A light head pillow is carried across the front of a recliner's back frame by a band that the owner can undo by hand to wash the pillow. The frame's two side tubes are 22 mm in diameter and 512 mm apart between centres, and they run straight from 75 mm below the top bar's axis, with the pillow centred 133 mm below it. The band must keep its place when a head pushes the pillow with about 50 N; it stays out in all weathers, and 100,000 a year are needed.

The band goes right round both side tubes, so it needs no fitting on the frame and can be slid up or down a little to suit the sitter. It is woven polyester, 1 mm thick and 45 mm wide, which keeps it wholly on the straight part of the tubes.

The ends meet behind the back, away from the sitter's neck, and overlap by 100 mm. The width leaves a margin each side of a 38 mm hook and loop tape sewn along the overlap. That gives 3,800 mm² of tape. The head pushes across the band, not along it, so the band pulls with several times the push: if it gives 25 mm in the middle of its 512 mm span, which takes only 2.4 mm of slack and stretch, 50 N draws it with 50 × 512 / (4 × 25) = 256 N. That loads the tape with 0.067 MPa in shear. Such tape holds about 0.1 MPa when new, so it holds, but with little to spare once it is worn or dirty.

Opened out, the band is about 1.2 m long. It is a plain rectangle cut on the table, where the cut also seals its edges against fraying. Pillow and tapes are sewn on while it is flat.

CAD program (CadQuery, mm):

```python
"""Strap, closed round the frame. The origin is midway between the side tubes' axes, 133 mm below the top bar's axis; x runs up the tubes, y across and z toward the sitter."""

import cadquery as cq

TUBE = 22
FRAME_Y = 256
CLOTH_T = 1
STRAP_W = 45
STRAP_LAP = 100
TAPE_T = 0.8

ROUND_BAR = (TUBE + CLOTH_T) / 2
STRAP_END, STRAP_BEHIND = FRAME_Y + ROUND_BAR, -ROUND_BAR - CLOTH_T - 2 * TAPE_T
BEND_R = ROUND_BAR - 0.6

STRAP_PATH = (
    cq.Workplane("YZ")
    .moveTo(-STRAP_LAP / 2, -ROUND_BAR)
    .lineTo(STRAP_END - BEND_R, -ROUND_BAR)
    .tangentArcPoint((STRAP_END, -ROUND_BAR + BEND_R), relative=False)
    .lineTo(STRAP_END, ROUND_BAR - BEND_R)
    .tangentArcPoint((STRAP_END - BEND_R, ROUND_BAR), relative=False)
    .lineTo(-STRAP_END + BEND_R, ROUND_BAR)
    .tangentArcPoint((-STRAP_END, ROUND_BAR - BEND_R), relative=False)
    .lineTo(-STRAP_END, STRAP_BEHIND + BEND_R)
    .tangentArcPoint((-STRAP_END + BEND_R, STRAP_BEHIND), relative=False)
    .lineTo(STRAP_LAP / 2, STRAP_BEHIND)
    .wire()
)

# A strip of cloth that starts flat in z.
result = (
    cq.Workplane("XZ", origin=(0, -STRAP_LAP / 2, -ROUND_BAR))
    .rect(STRAP_W, CLOTH_T)
    .sweep(STRAP_PATH)
)
```
